In a robot's tower, air is drawn up through a filter cassette that users change from the rear. This piece carries the cassette and gives the tower's outer shell something to be fastened to. Datum: the underside of the fan deck and the tower's axis; the rear is +y.

- Cassette: 150 × 228 × 30 mm, from y −82 to 146. Its lower edges are chamfered 2 mm. Its top is 5.6 mm below the deck, and a seal between the two pushes it down with 23 N.
- Rivets pass through the deck at (±109, ±38).
- Uprights begin at x ±117. Cable bushings for 26 mm holes stand at (±105, 114).
- Shell: rear wall's inner face at y 157.8 at the height of its screws, leaning 0.85° inward as it rises; two M4 screws from outside at x ±50, 71 mm below the deck. Pull or push there: 40 N.
- Free passage from below for 45 m³/h among people, and 85 m³/h at the fan's full speed.
- 200 pieces a year.

A channel that the cassette slides into, hung from the deck, does both jobs in one bent sheet. I use 1.5 mm 5052 aluminium, cut by laser.

The channel is 151 mm wide inside, so the cassette has 0.5 mm a side. Its floor lies 35.6 mm below the deck, which sets the height of the seal. A window of 120 × 196 mm lets the air in and leaves a ledge of at least 14 mm under the cassette's edge. A lip at the front stops the cassette; the rear is open.

The side flanges reach x ±114.5, just short of the uprights, and take the rivets. They end at y 98, ahead of the cable bushings.

Behind the channel the floor runs on to the shell and turns down 45 mm, at the shell's own lean, so that the two lie flat together. Two clinch nuts take the screws. At 40 N, 35 mm below the bend, this 140 mm wide lip sees 27 MPa.

CAD program (CadQuery, mm):

```python
"""Filter tray. Its rear lip is the one upright face that the hood, the tower's outer shell, is drawn against."""

import math
import cadquery as cq

SHEET = 1.5  # aluminium
BEND_R = 2  # inside radius on the brake
CLINCH_HOLE = {3: 4.2, 4: 5.4}
RIVET_HOLE = 3.3
SHOULDER_Z = 246
SHOULDER_H = 24
DECK_H = 48
DECK_Z = SHOULDER_Z + SHOULDER_H
HOOD_GAP = 2.5  # between the hood's lower edge and the cover of the robot's base
TOWER_Z = DECK_Z + DECK_H + HOOD_GAP
TOWER_HALF = 160
TAPER = 0.85
HOOD_SCREW_X = 50
HOOD_SCREW_Z = 366
TRUNK_Y = 114
FOAM_SQUEEZED = 0.7  # foam keeps 70% of its thickness
FAN_DECK_Z = 437
CHAMBER_FLANGE = 116
TRAY_FLANGE = 114.5
FLANGE_HOLES = (109, 38)
FILTER_W = 150
FILTER_L = 228
FILTER_H = 30
FILTER_Y = 32
GASKET_T = 8
SIDES = (1, -1)


def tan(degrees):
    return math.tan(math.radians(degrees))


def half_width(z):
    """The tower's half width at a height above the floor."""
    return TOWER_HALF - (z - TOWER_Z) * tan(TAPER)


def folded(points, t=SHEET, r=BEND_R):
    """The section of a bent sheet whose middle runs through the points."""
    p = [cq.Vector(*q) for q in points]
    normals = [cq.Vector(0, 0, 1).cross(b - a).normalized() for a, b in zip(p, p[1:])]
    mitres = [normals[0], *((a + b) * (1 / (1 + a.dot(b))) for a, b in zip(normals, normals[1:])), normals[-1]]
    left, right = ([(q + m * (way * t / 2)).toTuple() for q, m in zip(p, mitres)] for way in SIDES)
    outline = [*right, *left[::-1], right[0]]
    section = cq.Sketch().polygon([cq.Vector(*q) for q in outline])
    for k in range(1, len(p) - 1):
        inner, outer = (left, right) if normals[k - 1].cross(normals[k]).z > 0 else (right, left)
        section.reset().vertices(cq.selectors.NearestToPointSelector(outer[k])).fillet(r + t)
        section.reset().vertices(cq.selectors.NearestToPointSelector(inner[k])).fillet(r)
    return section.reset()


def inside_wall(z, t=SHEET):
    """Where the middle of a flange lies that bears on the inside of the hood's wall."""
    return half_width(z) - SHEET - t / 2


FILTER_FRONT = FILTER_Y - FILTER_L / 2
TRAY_FLOOR = -FILTER_H - GASKET_T * FOAM_SQUEEZED  # under the fan deck

wall, floor = FILTER_W / 2 + 0.5 + SHEET / 2, TRAY_FLOOR - SHEET / 2
right = [(wall, floor), (wall, -SHEET / 2), (TRAY_FLANGE, -SHEET / 2)]
skirt = HOOD_SCREW_Z - 10
tray = (
    cq.Workplane("XZ", origin=(0, FILTER_FRONT + 6, 0))
    .placeSketch(folded([*[(-x, z) for x, z in right[::-1]], *right]))
    .extrude(-(FILTER_L - 16))
)
# the flanges stop short of the cable trunks
tray = tray.cut(
    cq.Workplane("XY", origin=(0, TRUNK_Y - 16, -5.5))
    .box(2 * CHAMBER_FLANGE, FILTER_L, 5.5, centered=(True, False, False))
)

stop = FILTER_FRONT - 0.5 - SHEET / 2
tray = tray.union(
    cq.Workplane("YZ")
    .placeSketch(folded([
        (stop, floor + 16),
        (stop, floor),
        (inside_wall(FAN_DECK_Z + floor), floor),
        (inside_wall(skirt), skirt - FAN_DECK_Z),
    ]))
    .extrude(FILTER_W / 2 - 5, both=True)
)

tray = tray.cut(
    cq.Workplane("XY", origin=(0, FILTER_Y - 2, TRAY_FLOOR))
    .rect(FILTER_W - 30, FILTER_L - 32)
    .extrude(-SHEET)
    .edges("|Z")
    .fillet(8)
)
tray = tray.cut(
    cq.Workplane("XY")
    .rarray(2 * FLANGE_HOLES[0], 2 * FLANGE_HOLES[1], 2, 2)
    .circle(RIVET_HOLE / 2)
    .extrude(-SHEET)
)

rear_wall = cq.Plane(
    origin=(0, half_width(HOOD_SCREW_Z), HOOD_SCREW_Z - FAN_DECK_Z),
    xDir=(1, 0, 0),
    normal=(0, math.cos(math.radians(TAPER)), math.sin(math.radians(TAPER))),
)
tray = tray.cut(
    cq.Workplane(rear_wall)
    .pushPoints([(side * HOOD_SCREW_X, 0) for side in SIDES])
    .circle(CLINCH_HOLE[4] / 2)
    .extrude(-5)
)

result = tray
```
